- Holds the lid on a pool robot's filter basket, one at each end. The owner opens it by finger, without tools, once the filter is out.
- Datum: its pin, 3 mm across; y toward the basket, z up.
- The pin sits in two lugs of the lid, 36.6 apart. The lid's underside is 9.9 above the pin and falls to z = 7 at y = -11.
- The basket's ledge is 36 wide. Its edge is at y = 6.35, its top at z = -11.5. Its underside rises from z = -16.55 at the edge to -14.2 at y = 10.75.
- A torsion spring lies on the pin: coil 7.9 across outside, 10.9 long. One leg, 0.9 thick, runs down at y = 3.5 to z = -15 and presses the catch toward the ledge; the other rests on the lid.
- With the filter in place, all below z = -10.5 hangs in a pocket: 38 wide, ending at y = -5.9 and z = -31.8.
- Load: 25 N, from lifting a full basket by the lid. It must not open under it.
- Wet. 60,000 a year.

It pivots on a steel pin, snaps over an edge and lives in water, so it is moulded acetal.

A blade 2.4 mm thick hangs from the pin beside the ledge. Its barb reaches 4 mm under it and is 24 mm wide. The barb's face slopes at 28 degrees, which makes it square to the line from the pin. A pull on the lid therefore goes almost straight through the pin and has hardly any lever to swing the catch open.

Below the barb the blade slants away. That slope rides over the ledge when the lid is pushed on, and its end is the finger tab. The catch swings about 24 degrees, until tails on its cheeks meet the lid; the barb is clear of the ledge at 15.

The body is 36 mm wide, which leaves 0.3 mm to each lug. The hole is 3.3 mm, for free turning when wet. Two small ribs keep the spring in the middle.

The part in build123d (millimetres):

```python
"""Lid catch."""

import math
from build123d import *

WALL = 2.5
DRAFT, CORE_DRAFT = 1, 0.6  # where no other is given; on the space between the cheeks
PLAY = 0.3  # wet bearings, on the diameter
CATCH_Z = 222
CATCH_HALF = 18
LEDGE_Z = 205
BARB_HALF, BARB_L, BARB_RAKE = 12, 4, 28  # the barb's face is square to the line from the pin, so that no load opens it
SPRING_WIRE = 0.9
SPRING_R = 3.5
SPRING_GUIDE_X = 7
SIDE, FRONT = Plane.YZ, Plane.XZ  # sketches (y, z) at x, and (x, z) at -y


def slope(degrees):
    return math.tan(math.radians(degrees))


def rect(x0, x1, y0, y1):
    return [(x0, y0), (x1, y0), (x1, y1), (x0, y1)]


def outline(points, z=0, radius=0, grow=0, on=Plane.XY):
    """A closed outline through corners (u, v) or (u, v, radius), grown all round."""
    spots = [Vector(p[0], p[1], z) for p in points]
    hand = math.copysign(1, sum(a.cross(b).Z for a, b in zip(spots, spots[1:] + spots[:1])))
    corners = []
    for k, spot in enumerate(spots):
        come, go = (spot - spots[k - 1]).normalized(), (spots[(k + 1) % len(spots)] - spot).normalized()
        spot += (come + go).cross(Vector(0, 0, hand)) * (grow / (1 + come.dot(go)))
        r = points[k][2] if len(points[k]) > 2 else radius
        bend = math.acos(max(-1, min(1, come.dot(go))))
        if r and bend > 1e-4:
            r = max(r + grow * hand * math.copysign(1, come.cross(go).Z), 0.3)
            leg = r * math.tan(bend / 2)
            corners.append([spot - come * leg, spot + (go - come).normalized() * (r / math.cos(bend / 2) - r), spot + go * leg])
        else:
            corners.append([spot])
    edges = []
    for corner, following in zip(corners, corners[1:] + corners[:1]):
        edges += [Edge.make_three_point_arc(*corner)] if len(corner) > 1 else []
        edges.append(Edge.make_line(corner[-1], following[0]))
    return on * Wire(edges)


def pad(points, z0, z1, radius=0, draft=DRAFT, grow=0, on=Plane.XY):
    """An outline extruded from z0 to z1; it narrows toward z1 by its draft."""
    base = outline(points, z0, radius, grow, on)
    if not draft:
        return Solid.extrude(Face(base), on.z_dir * (z1 - z0))
    return Solid.make_loft([base, outline(points, z1, radius, grow - abs(z1 - z0) * slope(draft), on)], ruled=True)


def boss(d, z0, z1, at=(0, 0), draft=DRAFT, on=Plane.XY):
    """A round boss or core pin, d across at z0; it narrows toward z1 by its draft."""
    foot = Plane(on.from_local_coords((*at, z0)), on.x_dir, on.z_dir * math.copysign(1, z1 - z0))
    if not draft:
        return Solid.make_cylinder(d / 2, abs(z1 - z0), foot)
    return Solid.make_cone(d / 2, d / 2 - abs(z1 - z0) * slope(draft), abs(z1 - z0), foot)


def hole(d, z0, z1, at=(0, 0), on=Plane.XY):
    return boss(d, z0, z1, at, 0, on)


def rib(a, b, z0, z1, thick=1.8, draft=0.5, on=Plane.XY):
    """A rib from a to b, so thick at its root z0."""
    side = Vector(b[1] - a[1], a[0] - b[0]).normalized() * (thick / 2)
    return pad([(p[0] + s * side.X, p[1] + s * side.Y) for p, s in ((a, 1), (b, 1), (b, -1), (a, -1))], z0, z1, draft=draft, on=on)


def pair(shape, about=Plane.YZ):
    return [shape, shape.mirror(about)]


def barb_window(drop=0):
    """The window in a catch's blade through which the core forms the barb's face."""
    back = SPRING_R + SPRING_WIRE / 2
    tip = (back + 2.4 + BARB_L, LEDGE_Z - CATCH_Z + BARB_L * slope(BARB_RAKE))
    return pad([tip, (back - 1, tip[1] + 1), (back - 1, tip[1] - (tip[0] - back + 1) * slope(BARB_RAKE) - drop)], -BARB_HALF, BARB_HALF, draft=0, on=SIDE)


back, hook = SPRING_R + SPRING_WIRE / 2, LEDGE_Z - CATCH_Z
tip = back + 2.4 + BARB_L
with BuildPart() as catch:
    # blade with a barbed hook, its lead-in and a finger tab
    add(pad([(back, 4.4), (back + 1, 4.4), (back + 2.4, 2), (back + 2.4, hook), (tip, hook), (tip, hook - 1), (back + 1.2, hook - 7), (-3, hook - 13), (-4.4, hook - 11.2), (back, hook - 4.4)], -CATCH_HALF, CATCH_HALF, draft=0, on=SIDE))
    add(pad([(tip - BARB_L, hook), (tip, hook), (tip, hook + BARB_L * slope(BARB_RAKE))], -BARB_HALF, BARB_HALF, draft=0, on=SIDE))
    add(barb_window(), mode=Mode.SUBTRACT)
    # cheeks, whose tails meet the lid
    cheeks = pad([(back + 1, 4.4), (-11, 4, 1), (-11, 1, 1), (-4, -4.5, 3), (back + 1, -9)], -CATCH_HALF, CATCH_HALF, draft=0, on=SIDE)
    add(cheeks - pad(rect(WALL - CATCH_HALF, CATCH_HALF - WALL, -20, 20), -back - 2, 12, draft=-CORE_DRAFT, on=FRONT))
    add(pair(rib((SPRING_GUIDE_X, -3), (SPRING_GUIDE_X, 3), -back - 0.5, -1.7, 1.5, on=FRONT)))  # these keep the spring in the middle
    add(pad(rect(-CATCH_HALF, CATCH_HALF, -50, 20), -back - 7, 12, draft=0.6, grow=0.05, on=FRONT), mode=Mode.INTERSECT)
    add(hole(3 + PLAY, -30, 30, on=SIDE), mode=Mode.SUBTRACT)

result = catch.part
```
